- It lights the outline of a toy robot's face and a bar for its eyes.
- Datum: head centre line; depths forward of the head's seam, heights above the floor; mm.
- Half outline (x, z), smooth: (0, 260.2), (6.1, 261.8), (10.1, 267), (12.4, 275), (15, 285), (16.3, 294), (14.2, 300), (8, 302.7), (0, 303.4).
- Head: a pocket 0.1 larger, with a ledge at depth 14.3, open from 3 inside the outline. Its surface lies 24.6 deep at z 272 to 282, 24.3 at 292.5 and 21.6 at 303. Beside the face it is cut back to a blunt edge, 19 to 20 deep at z 267 to 300.
- Face plate: presses back at depth 16.3, edge 1.6 inside the outline; eye slot 25.5 x 2.9 at z 290.
- Its two 4.2 bosses pass at (0, 269.5) and (0, 297).
- What is left of its gate stands on its lower edge at (0, 261.85), depth 16.3, and needs a pocket 4 wide.
- Lamp board: front at depth 13, held by 2 x 6 screws at (±5, 283.4). Four lamps face forward at (±7.5, 293) and (±4.6, 274).
- No force but clamping.
- 100,000 a year.

Four lamps near the middle must light a line round the edge, so the light has to turn twice. Polycarbonate turns back light that meets its surface at more than about 39° from square, so bare 45° faces work as mirrors. Injection moulding forms them without any coating.

A web 2 mm thick fills the space between ledge and plate. In front of each lamp a cone 1.7 mm deep throws the light sideways into it. All round, the web's edge is a 45° facet that turns the light forward into a rim 1.5 mm wide. Under the eye bar, a V groove 0.5 mm deep does the same.

At the chin, what is left of the face plate's gate needs room. A pocket from behind would take away web and facet over 4.4 mm, and the line would be dim there. So the rim's inner flank has a recess 4 mm wide and 0.5 mm deep, from the web's front at depth 16.3 out through the rim's top, which the mould releases forward. With the 0.1 mm between rim and plate, a mark 0.5 mm high ends 0.1 mm short of the recess's wall. Web and facet stay whole, but the lit line is 0.5 mm narrower there. The two upper cones end at the eye bar's flank, at z 291.34. Whole cones would reach down to z 291.2, and the bar would overhang them by 0.14 mm, which the mould could not release.

Rim and bar follow the head's surface and stand 0.2 mm proud of the face plate. Beside the face, where the head is cut back, the rim bares up to about 2.7 mm of its flank, so that the lit line catches the eye from the side too.

Two 4.2 mm bosses take the lamp board's screws and set its distance. Holes of 4.8 mm let the plate's bosses through, and the plate clamps the guide on its ledge.

CAD program (FreeCAD, mm):

```python
"""Face guide. A clear web with the face's outline and the eye bar standing on it. A cone before each lamp mirrors its light into the web;
a 45 degree facet all round turns it forward into the outline, and a groove into the eye bar. Forward is -y."""

import FreeCAD as App
import Part
from FreeCAD import Vector
from math import cos, hypot, pi, radians, sin, tan

DRAFT, PIN_DRAFT, LEAN = 1.0, 0.6, 1.5  # walls; bosses and ribs; skins at their seam
SNUG = 0.1
FAR = 40  # longer than any half shell is deep
AHEAD = Vector(0, -1, 0)
NECK_Z = 254.2
HEAD = ((NECK_Z, 9.2, -9.2, 9.2, 2, 2), (256.3, 9.4, -10.6, 10, 2, 2), (258, 10.4, -16.6, 12.8, 2.3, 2), (260, 11.8, -22.2, 16, 2.8, 2.2),
        (261.5, 12.3, -23.6, 17, 3.2, 2.2), (263.5, 12.5, -24.1, 17.6, 3.7, 2.2), (266.5, 13.2, -24.4, 18.4, 4.2, 2.3), (272, 14.7, -24.6, 20, 4.5, 2.4),
        (282, 17.3, -24.6, 23.5, 4.5, 2.6), (287.5, 18.8, -24.5, 25.2, 4.4, 2.7), (292.5, 19.8, -24.3, 25.5, 4.3, 2.7), (297, 20, -23.8, 24, 4.1, 2.7),
        (303, 18.4, -21.6, 19.2, 3.4, 2.6), (307.8, 13.5, -15.4, 12.2, 2.7, 2.4), (309.8, 7.5, -8.6, 6.5, 2.2, 2.2), (310.4, 2.5, -2.5, 2.5, 2, 2))
SHORT_SCREW = 6
PILOT_D = 1.7
PILOT_DRAFT = 0.8
BOSS_D = 4.2
FACE = ((0, 260.2), (6.1, 261.8), (10.1, 267), (12.4, 275), (15, 285), (16.3, 294), (14.2, 300), (8, 302.7), (0, 303.4))  # half its outline
GLOW_W, GLOW_PROUD = 1.5, 0.2
EYE_Z, EYE_W, EYE_H = 290, 25, 2.4
FACE_SEAT = 14.3
GUIDE_WEB = 2
HEAD_SCREWS = ((0, 269.5), (0, 297))
FACE_BOARD_HOLES = ((-5, 0), (5, 0))
FACE_LAMPS = ((-7.5, 9.6), (7.5, 9.6), (-4.6, -9.4), (4.6, -9.4))  # on the board
LAMP_CONE, EYE_GROOVE = 1.7, 0.5  # depth of the mirror cone before each lamp, and of the groove under the eye bar
FACE_BOARD_Z = 283.4
FACE_BOARD_DEPTH = 13
GATE_W, GATE_ROOM = 4, 0.5  # width and depth of the recess in the rim for the face plate's gate


def spot(at, depth):
    """The point at x and z, at a depth forward of the seam."""
    return Vector(at[0], -depth, at[1])


def post(at, start, end, d, draft=PIN_DRAFT):
    """A round boss, pin or hole, d across at its start, that widens by its draft toward its end."""
    length = abs(end - start)
    way = AHEAD if end > start else -AHEAD
    return Part.makeCone(d / 2, d / 2 + length * tan(radians(draft)), length, spot(at, start), way)


def both_sides(half):
    """A whole outline from its right half, which runs from bottom to top."""
    return [*half, *((-u, v) for u, v in reversed(half) if u)]


def inset(points, by):
    """A counterclockwise outline with each side moved inward."""
    moved = []
    for before, here, after in zip([points[-1], *points], points, [*points[1:], points[0]]):
        a = Vector(here[0] - before[0], here[1] - before[1], 0).normalize()
        b = Vector(after[0] - here[0], after[1] - here[1], 0).normalize()
        size = by / (1 + a.dot(b))
        moved.append((here[0] - (a.y + b.y) * size, here[1] + (a.x + b.x) * size))
    return moved


def box(u0, u1, v0, v1, depth):
    return Part.makePolygon([spot(p, depth) for p in ((u0, v0), (u1, v0), (u1, v1), (u0, v1), (u0, v0))])


def slot(at, width, height, depth):
    r = height / 2
    u, v = width / 2 - r, at[1]
    left, right = at[0] - u, at[0] + u
    a, b, c, d = (spot(p, depth) for p in ((left, v - r), (right, v - r), (right, v + r), (left, v + r)))
    return Part.Wire([
        Part.makeLine(a, b),
        Part.Arc(b, spot((right + r, v), depth), c).toShape(),
        Part.makeLine(c, d),
        Part.Arc(d, spot((left - r, v), depth), a).toShape(),
    ])


def stack(*wires):
    """Straight flanks through outlines."""
    return Part.makeLoft(list(wires), True, True)


def slopes(rows, k):
    """Of each size, at both ends of the stretch that leads up to row k."""
    rate = lambda j, i: (rows[j][i] - rows[j - 1][i]) / (rows[j][0] - rows[j - 1][0])
    mean = lambda here, near: 2 * here * near / (here + near) if here * near > 0 else 0
    return [[mean(rate(k, i), rate(j, i)) for j in (max(k - 1, 1), min(k + 1, len(rows) - 1))] for i in range(1, 6)]


def row_at(rows, z):
    """The row at any height, on curves that pass through the given rows and never overshoot them."""
    z = min(max(z, rows[0][0]), rows[-1][0])
    k = min(sum(row[0] <= z for row in rows), len(rows) - 1)
    step = rows[k][0] - rows[k - 1][0]
    t, sizes = (z - rows[k - 1][0]) / step, []
    for i, (p, q) in enumerate(slopes(rows, k), 1):
        sizes.append((1 + 2 * t) * (1 - t) ** 2 * rows[k - 1][i] + t * (1 - t) ** 2 * step * p + t * t * (3 - 2 * t) * rows[k][i] + t * t * (t - 1) * step * q)
    return sizes


def row_over(rows, z, proud):
    """Height, half width, front and fullness of the front, where a ball of radius proud rolls along the outside of the skin."""
    ball = [(row_at(rows, z - proud * sin(a)), proud * cos(a)) for a in (radians(k) for k in range(-90, 91, 6))]
    return z, max(r[0] + w for r, w in ball), min(r[1] - w for r, w in ball), row_at(rows, z)[3]


def section(row, lean):
    """The front half of a skin's section, from seam to seam and a little past; it leans in from there by its draft."""
    z, half, front, n = row
    height = -front
    slope, points = min(lean, 0.25 * half / height), []
    for k in range(17):
        c, s = cos(k * pi / 16), abs(sin(k * pi / 16))
        r = (abs(c) ** n + s ** n) ** (-1 / n)
        points.append(spot(((half - slope * height * r * s) * r * c, z), height * r * s))
    ways = [Vector(-slope, -way, 0) * (height * pi / 16) for way in (1, -1)]
    points = [points[0] - ways[0] * 0.5, *points, points[-1] + ways[1] * 0.5]
    curve = Part.BSplineCurve()
    curve.interpolate(Points=points, InitialTangent=ways[0], FinalTangent=ways[1],
                      Parameters=[-0.5, *(float(k) for k in range(17)), 16.5])
    return Part.Wire([curve.toShape(), Part.makeLine(points[-1], points[0])])


def head_front(proud):
    """The front half of the head, as a lofted body that stands proud of its skin."""
    low, high = HEAD[0][0] - proud - 0.6, HEAD[-1][0] + proud
    a, b = HEAD[:2]
    z = a[0] - 0.6
    rows = ((z, *(p + (q - p) * (z - a[0]) / (b[0] - a[0]) for p, q in zip(a[1:], b[1:]))), *HEAD)
    fine = [row_over(rows, low + (high - low) * k / 400, proud) for k in range(401)]
    run = [0]
    for a, b in zip(fine, fine[1:]):
        run.append(run[-1] + hypot(b[0] - a[0], max(abs(b[i] - a[i]) for i in (1, 2))))
    count, sections = min(max(round(run[-1] / 2), 6), 40), []
    for k in range(count + 1):
        along = run[-1] * k / count
        j = min(sum(r <= along for r in run), 400)
        a, b, t = fine[j - 1], fine[j], (along - run[j - 1]) / (run[j] - run[j - 1])
        steep = min(hypot(1, (b[1] - a[1]) / (b[0] - a[0])), 2)
        sections.append(section([p + (q - p) * t for p, q in zip(a, b)], tan(radians(LEAN)) * steep))
    return Part.makeLoft(sections, True, False, False, 8)


def face_outline(by, depth, origin=None):
    """The face's outline, moved inward. Its curve starts at the chin, or at the knot given as origin."""
    points = inset(both_sides(FACE), by)
    curve = Part.BSplineCurve()
    curve.interpolate(Points=[spot(p, depth) for p in points], PeriodicFlag=True,
                      Parameters=[float(k) for k in range(len(points) + 1)])
    if origin:
        curve.setOrigin(origin)
    return Part.Wire([curve.toShape()])


def face_pocket(by, start, origin=None):
    """The face's outline, moved inward and carried forward from start, widening by its draft on the way."""
    return stack(face_outline(by, start, origin), face_outline(by - 15 * tan(radians(DRAFT)), start + 15, origin))


def eye_bar(start):
    width, height, narrowing = EYE_W + 0.3, EYE_H + 0.3, 2 * 14 * tan(radians(DRAFT))
    return stack(slot((0, EYE_Z), width, height, start), slot((0, EYE_Z), width - narrowing, height - narrowing, start + 14))


web = FACE_SEAT + GUIDE_WEB
blank = stack(face_outline(GUIDE_WEB, FACE_SEAT), face_outline(0, web), face_outline(12 * tan(radians(DRAFT)), web + 12))
groove = [(1 - FACE_SEAT, EYE_Z - EYE_GROOVE - 1), (-FACE_SEAT - EYE_GROOVE, EYE_Z), (1 - FACE_SEAT, EYE_Z + EYE_GROOVE + 1)]
low, high, wider = FACE[0][1] - 1, FACE[0][1] + 3, (FAR - web) * tan(radians(DRAFT))
chin = stack(box(-GATE_W / 2, GATE_W / 2, low, high, web),
             box(-GATE_W / 2 - wider, GATE_W / 2 + wider, low - wider, high + wider, FAR))
recess = face_pocket(GLOW_W - GATE_ROOM, web, len(FACE)).common(chin)  # open to the front; it spares web and facet

guide = blank.cut(face_pocket(GLOW_W, web)).cut(recess).removeSplitter()
for x, z in FACE_LAMPS:
    guide = guide.cut(Part.makeCone(SNUG, LAMP_CONE + SNUG, LAMP_CONE, spot((x, FACE_BOARD_Z + z), web - LAMP_CONE), AHEAD))
guide = guide.fuse(eye_bar(web - 0.5))  # after the cones, so that the upper two end at its flank
guide = guide.common(head_front(GLOW_PROUD))
profile = Part.makePolygon([Vector(-EYE_W / 2, y, z) for y, z in [*groove, groove[0]]])
guide = guide.cut(Part.Face(profile).extrude(Vector(EYE_W, 0, 0)))
for at in ((x, FACE_BOARD_Z + z) for x, z in FACE_BOARD_HOLES):
    guide = guide.fuse(post(at, FACE_BOARD_DEPTH, FACE_SEAT + 0.5, BOSS_D))
    guide = guide.fuse(post(at, FACE_BOARD_DEPTH + SHORT_SCREW, web - 0.5, BOSS_D))
    guide = guide.cut(post(at, FACE_BOARD_DEPTH - 0.5, FACE_BOARD_DEPTH + SHORT_SCREW + 0.5, PILOT_D, -PILOT_DRAFT))
for at in HEAD_SCREWS:
    guide = guide.cut(Part.makeCylinder((BOSS_D + 0.6) / 2, GUIDE_WEB + 2, spot(at, FACE_SEAT - 1), AHEAD))

result = guide
Part.show(result)
```
